- Brings the light of three status lamps to the front of a wall-mounted car charger, to be seen from the car.
- Datum: window centre, seen from the front. x right, y up, z out from the flat face of the clear lid over the lamps.
- Window in the cover: a three-armed star. Arms at -19°, 110° and 244° from x reach 10.4, 21.5 and 11.5 mm. They are about 2.9 mm wide at the ends; the inner corners lie 2.7 mm from the centre. The window widens inward by 1° a side.
- Cover: flame-retardant polycarbonate, 2.5 mm thick. Its outer skin is the lowest of three planes: z = 23.3 - 0.035x - 0.210y; 24.5 + 0.087x + 0.184y; 24.0 + 0.450x + 0.007y.
- The guide must not touch the lid.
- Sun, rain, -30 to +50 °C, 5 J blows (IK08).
- Fitted from behind by hand, without sealant. 40,000 a year.

The lamps sit behind a lid about 23 mm under the skin, so a thin lens in the window would leave their light to spread inside the cover. I run the star's outline back as a solid column that ends 1.5 mm from the lid. That gap keeps the two apart when the cover is fitted.

Clear polycarbonate is tough in the cold and welds to the cover, which is also polycarbonate, so no sealant is needed. It must be a UV-stabilised grade, as the sun yellows plain polycarbonate. At 40,000 a year it is injection moulded, in a polished tool so that the faces pass light cleanly.

A flange 1.8 mm thick follows the three planes of the inner skin. It reaches about 1.8 mm past the window all round, which gives the weld its land and covers the gap from behind. In front of it the star fills the window with 0.15 mm to spare on each side and stops 0.1 mm under the skin, so nothing stands proud.

The weld is ultrasonic and needs a ridge to melt: a flat flange would melt in patches, and the joint would be neither reliably strong nor rainproof. So the flange's front face carries a pointed ridge all round the window, 0.4 mm high and about 0.5 mm wide at its foot, midway across the land. The ridge is drawn as moulded, the flange as it sits once welded. Spread over the land, the ridge leaves a film only some 0.06 mm thick, so the guide ends up that close to its drawn place.

Front and column both taper away from the flange by 1° a side, so the tool opens without slides.

CAD program (build123d, mm):

```python
"""Light guide, drawn in the charger's place: the brief's datum lies at x = -50, y = 26.5, z = 105, with the same axes."""

from functools import cache
from build123d import *

WIDTH, HEIGHT, DEPTH = 230, 232, 130
T = 2.5
DRAFT = 1
SEAM_Z = 66
DOME_Z = 105
COVER_DRAFT = 2.5
SOCKET_AT, TILT, EDGE_Y = (42, -6), 12, 29.5
FACE = Pos(SOCKET_AT) * Rot(0, 0, TILT)
CORNERS = [Vector(0, -2 * EDGE_Y, z).rotate(Axis.Z, angle) for angle, z in ((-120, DEPTH), (120, 122), (0, 122))]
LEFT, RIGHT, TIP = [(FACE * Pos(corner)).position for corner in CORNERS]
LIGHT_AT = (-50, 26.5)
FACETS = [(LEFT, RIGHT, (113.5, 114.5, 104)), (RIGHT, TIP, (113.5, -114.5, 101)), (TIP, LEFT, (-113.5, -114.5, 98)),
          ((*LIGHT_AT, DEPTH - 1), (-113.5, 114.5, 101), (-113.5, -114.5, 99.5))]
LIGHT_ARMS = [(-19, 10), (110, 21), (244, 11)]  # direction and length, along the creases
GUIDE_FLANGE = 1.8
RIDGE_H, RIDGE_W, RIDGE_AT = 0.4, 0.5, 0.9  # melts in the ultrasonic weld; its crest runs so far outside the star
RIM_Z = 116


def outline(points, r=0):
    face = Face(Wire.make_polygon(points))
    return face.fillet_2d(r, face.vertices()) if r else face


def rect(w, h, r=0, x=0, y=0):
    return outline([(x + i * w / 2, y + j * h / 2) for i, j in ((-1, -1), (1, -1), (1, 1), (-1, 1))], r)


def grown(face, by):
    return Face(face.outer_wire().offset_2d(by))


def prism(face, z0, z1, angle=DRAFT):
    """A drafted extrusion: true to size at z0, narrower toward z1."""
    base = Plane((0, 0, z0), z_dir=(0, 0, z1 - z0))
    solid = Solid.extrude(Pos(0, 0, z0) * face, (0, 0, z1 - z0))
    return solid.draft([f for f in solid.faces() if abs(f.normal_at().Z) < 0.5], base, angle) if angle else solid


def facet(a, b, c):
    normal = (Vector(b) - Vector(a)).cross(Vector(c) - Vector(a))
    return Plane(a, z_dir=normal if normal.Z > 0 else -normal)


@cache
def crystal(inset):
    """The cover's solid form, or what lies so far under its skin."""
    solid = prism(rect(WIDTH - 2 * inset, HEIGHT - 2 * inset), SEAM_Z, DEPTH + 20, COVER_DRAFT)
    for corners in FACETS:
        solid = solid.split(facet(*corners).offset(-inset), Keep.BOTTOM)
    return solid


def star(by=0):
    points = []
    for (angle, length), (following, _) in zip(LIGHT_ARMS, LIGHT_ARMS[1:] + LIGHT_ARMS[:1]):
        points += [Vector(length, side).rotate(Axis.Z, angle) for side in (-1, 1)]
        points.append(Vector(2.2, 0).rotate(Axis.Z, angle + (following - angle) % 360 / 2))
    return Face(Wire.make_polygon([p + LIGHT_AT for p in points]).offset_2d(0.5 + by, Kind.INTERSECTION))


def weld_ridge():
    """Pieces of a pointed ridge that follows the inner skin round the window; their feet are sunk into the flange."""
    core = prism(star(RIDGE_AT), RIM_Z, DEPTH, 0) & crystal(T)
    walls = [f for f in core.faces() if abs(f.normal_at().Z) < 0.5]
    pieces = []
    for edge in [e for wall in walls for e in wall.edges() if min((e @ 0).Z, (e @ 1).Z) > RIM_Z + 0.1]:  # where the walls meet the skin
        start, end = edge @ 0, edge @ 1
        across = (end - start).cross(Vector(0, 0, 1)).normalized() * RIDGE_W
        up = Vector(0, 0, RIDGE_H)
        pieces.append(Solid.extrude(outline([start + up, start + across - up, start - across - up]), end - start))
    return pieces


with BuildPart() as guide:
    add((prism(star(), RIM_Z, DEPTH + 1) & crystal(0.1)) - crystal(T + 1))
    add((prism(grown(star(), 2), RIM_Z - 5, DEPTH) & crystal(T)) - crystal(T + GUIDE_FLANGE))
    add(prism(star(), DEPTH, DOME_Z + 1.5) & crystal(T + 1))
    add(weld_ridge())

result = guide.part
```
